The camera of a desk robot must look up by 15 degrees through a hole in the wall before it. This part holds it there. Datum: the point on the floor straight under the middle of the barrel's front end; distances run rearward, in mm.

- Camera: body 8.5 × 8.5 × 4.5, barrel 7 across, 9.8 from back to front end, which lies 13.5 above the floor. A 6 wide flex leaves the top of the body at its back. Mass about 1 g.
- Floor: begins at 6.4. Screw holes for 2.2 mm screws at 14.3, 6 to each side. A key, 1.6 wide and 1.8 high, runs from 15.4 to 19.9 on the centre line.
- Posts to left and right leave 19 between them.
- The barrel enters the wall's hole, so the part is set down 3.5 to the rear and slides forward.
- Quantity: 60,000 a year.

The camera weighs next to nothing, so angle and position matter, not strength. A small ABS moulding repeats both, and the slope costs nothing once it is in the tool.

The sole is 17.4 mm wide and 1.8 mm thick, level with the key. A slot 1.8 mm wide, open to the rear, runs over the key and guides the part. It reaches far enough forward to allow the 3.5 mm slide. Once home, it covers only 3 mm of the key, and its 0.2 mm of play would let the part turn almost 4 degrees either way. The screws, 12 mm apart with 0.15 mm round each, hold it within 1.4 degrees.

An upright wall and a middle rib are cut off at 15 degrees to form the camera's back rest and its ledge. Two cheeks about 8.6 mm apart centre the 8.5 mm body, which is bonded in. The seat is open at the top, where the flex leaves.

All ribs rise from the sole with draft, so the mould opens straight and needs no slide. Two 2.5 mm holes take the screws.

The part in FreeCAD (millimetres):

```python
"""Bracket. The brief's datum lies at x = 0, y = -41.9, z = 28.5 here; y runs rearward and z up."""

import math
import FreeCAD as App
import Part
from FreeCAD import Vector

DRAFT = 0.7  # degrees, on ribs
SMALL_CLEAR = 2.5
LENS_Z = 42.0
FLOOR = 28.5  # its top
CAMERA_W = 8.5
CAMERA_T = 4.5
BARREL_L = 5.4
CAMERA_FRONT, CAMERA_TILT = -41.9, 15  # it looks up by this angle, and sees from 16 degrees below level to 46 above
BRACKET_SCREWS = [(x, -27.6) for x in (-6, 6)]
BRACKET_T, BRACKET_W, BRACKET_ENDS, BRACKET_WALL = 1.8, 17.4, (-37.3, -23.5), (-32.4, -30.3, 43.0)  # wall: front, back, top
BRACKET_KEY, SLIDE_IN = (1.6, -26.5, -22.0), 3.5  # key on the floor: width, front, rear; the bracket slides home by this much


def tan(degrees):
    return math.tan(math.radians(degrees))


def pin(at, d, z0, z1):
    return Part.makeCylinder(d / 2, abs(z1 - z0), Vector(*at, min(z0, z1)))


def block(x0, x1, y0, y1, z0, z1):
    return Part.makeBox(abs(x1 - x0), abs(y1 - y0), abs(z1 - z0), Vector(min(x0, x1), min(y0, y1), min(z0, z1)))


def rib(x0, x1, y0, y1, root, tip, draft=DRAFT):
    """A drafted rib with this rectangle at its root."""
    height = tip - root
    lose = height * tan(draft)  # on each side
    x, y = abs(x1 - x0) / 2, abs(y1 - y0) / 2
    # a wedge narrows along its y, which is then turned up
    body = Part.makeWedge(-x, 0, -y, -y + lose, -x + lose, x, height, y, y - lose, x - lose)
    body.Placement = App.Placement(Vector((x0 + x1) / 2, (y0 + y1) / 2, root), App.Rotation(Vector(1, 0, 0), 90))
    return body


def camera_place():
    """The middle of the camera's back, with z along its view."""
    tilt = App.Placement(Vector(0, CAMERA_FRONT, LENS_Z), App.Rotation(Vector(1, 0, 0), -CAMERA_TILT))
    return tilt * App.Placement(Vector(0, CAMERA_T + BARREL_L - 0.1, 0), App.Rotation(Vector(1, 0, 0), 90))


top, half, nose = FLOOR + BRACKET_T, CAMERA_W / 2, BRACKET_ENDS[0] + 0.4
front, back, high = BRACKET_WALL

bracket = block(-BRACKET_W / 2, BRACKET_W / 2, *BRACKET_ENDS, FLOOR, top)
bracket = bracket.makeFillet(1, [e for e in bracket.Edges if e.BoundBox.ZLength > BRACKET_T / 2])
key_w, key_y = BRACKET_KEY[0] + 0.2, BRACKET_KEY[1] - SLIDE_IN - 0.1
bracket = bracket.cut(block(-key_w / 2, key_w / 2, key_y, key_y + 10, FLOOR - 1, top + 1))

bracket = bracket.multiFuse([rib(-half - 1, half + 1, front, back, top, high), rib(-1.2, 1.2, nose, front + 1, top, high - 1)])
seat = block(-CAMERA_W, CAMERA_W, -half, 20, 0, 20).transformed(camera_place().toMatrix())
bracket = bracket.cut(seat)  # the camera lies back in this seat, between the next two ribs
bracket = bracket.multiFuse([rib(side * (half - 0.05), side * (half + 1.6), nose, back, top, high) for side in (-1, 1)])
for at in BRACKET_SCREWS:
    bracket = bracket.cut(pin(at, SMALL_CLEAR, FLOOR, top))

result = bracket.removeSplitter()
Part.show(result)
```
